Behind the wearer of a walking aid, a soft panel lies between the rigid waist frame and a back pad, and closes the belt. Heights are from the hip axis, widths from the middle of the back.

- The frame has four screw points at ±30 mm, at heights of 25 and 65 mm. A 6 mm spacer bush passes through the cloth at each.
- Two adjusting screws in the frame, at ±66 mm and 63.5 mm high, must stay reachable with a hex key once the pad is off.
- The pad peels off. Its foam foot is 140 mm wide at height −10 and 190 mm at height 90, with corner radii of 28 below and 14 above. Its stitched rim needs support.
- A side band is sewn on at each side. It starts 77 mm out, spans heights 28 to 91, and needs 8 mm of lap.
- The panel takes a third of the 24 Nm with which both hips can tip the frame.
- It meets sweat and washing. Yearly need: 1,500.

Cloth 3 mm thick gives way to the back and can be sewn to the bands, and one steel-rule die cuts outline and holes in a single stroke.

The outline follows the pad's foot 7 mm outside it, so the pad's rim lies on cloth all round. That makes a panel about 196 mm wide and 114 mm high, wider at the top. The side bands then lap it by 10 mm at their lower edge and by up to 21 mm higher up, which leaves room for the seam.

Four 6.2 mm holes pass the spacer bushes. A third of 24 Nm is 8 Nm; over the 40 mm between the screw rows that is 200 N, or 100 N a screw. Bare cloth would stretch at such small holes, so these points need a stiff backing and wide washers. Two 6 mm holes let a hex key through to the adjusting screws.

CAD program (CadQuery, mm):

```python
"""Belt. The lumbar panel; with the pad peeled off, a driver reaches the clamp screws through it."""

import cadquery as cq

SIDES = {1: "left", -1: "right"}
CLOTH_T = 3
BELT_BUSH_D = 6
CLAMP_X = 66
CLAMP_Z = 63.5
BELT_SCREWS = [(x, z) for x in (-30, 30) for z in (25, 65)]

PADS = {"lumbar": [(-70, -10), (70, -10), (95, 90), (-95, 90)]}
HEM = 7

result = (
    cq.Workplane("XY")
    .polyline(PADS["lumbar"])
    .close()
    .offset2D(HEM, "intersection")
    .extrude(CLOTH_T)
    .edges("|Z and <Y")
    .fillet(28 + HEM)
    .edges("|Z and >Y")
    .fillet(14 + HEM)
    .faces(">Z")
    .workplane(origin=(0, 0, 0))
    .pushPoints(BELT_SCREWS)
    .hole(BELT_BUSH_D + 0.2)
    .pushPoints([(s * CLAMP_X, CLAMP_Z) for s in SIDES])
    .hole(6)
)
```
